Each mast strut of a rover is made of a rod and a tube, screwed end to end. This piece sits in the joint, between the rod's shoulder and the tube's end.

- Rod: 18 mm in diameter, its shoulder 17 mm inside the chamfer. An M12 stud 36 mm long stands on it, undercut for the first 4 mm.
- Tube: 20 mm outside, tapped M12. The stud is to enter it by 26 mm.
- The joint is screwed up with about 10 kN, so that the stud doesn't bend.
- The strut carries 0.42 kN, push or pull.
- Outdoors. Eight a year.

What counts is two flat, parallel end faces, because the joint stays straight only if shoulder, collar and tube clamp square. That makes it a lathe part: 6061-T6 bar, turned, drilled, parted off and faced to length.

The length follows from the stud: 36 mm less 26 mm in the tube leaves 10 mm. The collar also covers the whole undercut, so only full thread works in the tube.

The 12.5 mm bore slides over the stud. With its small chamfer it leaves a ring from 13.1 to 17 mm under the rod's shoulder, the smallest face in the joint: 10 kN on 92 mm² is 108 MPa, well below yield. The clamping force far exceeds the strut's 0.42 kN, so the faces never part.

The outside is 30 mm in diameter, with its edges chamfered by 0.5 mm.

CAD program (CadQuery, mm):

```python
"""Strut collar."""

import cadquery as cq

COLLAR_D = 30
COLLAR_L = 10
CLEAR = {3: 3.4, 4: 4.5, 5: 5.5, 6: 6.6, 8: 9, 10: 11, 12: 12.5, 16: 16.5}

bore = CLEAR[12]
outside = COLLAR_D
length = COLLAR_L

result = (
    cq.Workplane("XY")
    .circle(outside / 2)
    .circle(bore / 2)
    .extrude(length)
    .faces("<Z or >Z")
    .edges(cq.selectors.RadiusNthSelector(0))
    .chamfer(0.3)
    .faces("<Z or >Z")
    .edges(cq.selectors.RadiusNthSelector(-1))
    .chamfer(0.5)
)
```
